The escapement lever and the alarm hammer of a clock each need a spindle between the same two plates, 40,000 spindles a year in all.

Zero is the front plate's inner face. The back plate's inner face is at 10 mm. Both plates are 1 mm thick, with 0.65 mm bearing holes and oil sinks that begin 0.68 mm into the plate. Everything carried has a 1.2 mm bore. The lever must sit at 2.1 to 2.5 mm. The hammer must sit at 7.2 to 7.8 mm, and an arm that turns with it at 1.1 to 1.7 mm.

Beside the lever's spindle, escape wheel teeth pass 0.9 mm from the axis at heights of 1.1 to 1.5 mm. The lever rocks about five times a second, day and night. The hammer may strike 90 times a second, for seconds at a time.

The two sets of seats don't clash, so one spindle can serve both places. That makes a single part of 40,000 a year and leaves no second spindle to mix it up with at assembly, though its two ends have to be told apart.

A 2.4 mm middle runs from 2.5 to 7.2 mm. Its front shoulder locates the lever and its rear shoulder the hammer, each with a 0.6 mm wide face that keeps the piece square. Outside it the spindle is 1.216 mm, a light press in the 1.2 mm bores. The arm goes on the front seat. That slim front end also clears the escape teeth by about 0.3 mm; the thick middle would not.

The front seat is 2.4 mm long and the rear one 2.7 mm, which the eye can miss. Turned end for end, the spindle sets the lever or the hammer 0.3 mm too far back. The hammer's head, which should run 0.3 mm from the back plate, then touches it. So a groove is turned round the middle, 0.3 mm wide and 0.2 mm deep, 1 mm from the rear shoulder, to show which end goes to the back plate.

The pivots are 0.62 mm in diameter and reach 0.75 mm into the plates, just into the oil sinks. Their shoulders leave 0.2 mm of end play in all. The material is C45, turned and hardened for the rocking pivots, then ground on pivots and seats.

CAD program (FreeCAD, mm):

```python
"""Arbor."""

import FreeCAD as App
import Part
from FreeCAD import Vector

GAP = 10
SHAKE = 0.1
ARBOR = 1.2
PIVOT_D = 0.62
PIVOT_END = 0.75
SNUG = 0.016
LEVER_Z = 2.1
HAMMER_Z = 7.2
LEVER_T = 0.4
MARK_Z = HAMMER_Z - 1  # rear edge of the groove that marks the back plate's end
MARK_W = 0.3
MARK_DEPTH = 0.2

profile = Part.makePolygon([
    Vector(0, 0, -PIVOT_END),
    Vector(PIVOT_D / 2, 0, -PIVOT_END),
    Vector(PIVOT_D / 2, 0, SHAKE),
    Vector((ARBOR + SNUG) / 2, 0, SHAKE),
    Vector((ARBOR + SNUG) / 2, 0, LEVER_Z + LEVER_T),
    Vector(2.4 / 2, 0, LEVER_Z + LEVER_T),
    Vector(2.4 / 2, 0, MARK_Z - MARK_W),
    Vector(2.4 / 2 - MARK_DEPTH, 0, MARK_Z - MARK_W),
    Vector(2.4 / 2 - MARK_DEPTH, 0, MARK_Z),
    Vector(2.4 / 2, 0, MARK_Z),
    Vector(2.4 / 2, 0, HAMMER_Z),
    Vector((ARBOR + SNUG) / 2, 0, HAMMER_Z),
    Vector((ARBOR + SNUG) / 2, 0, GAP - SHAKE),
    Vector(PIVOT_D / 2, 0, GAP - SHAKE),
    Vector(PIVOT_D / 2, 0, GAP + PIVOT_END),
    Vector(0, 0, GAP + PIVOT_END),
    Vector(0, 0, -PIVOT_END),
])

result = Part.Face(profile).revolve(Vector(0, 0, 0), Vector(0, 0, 1), 360)
Part.show(result)
```
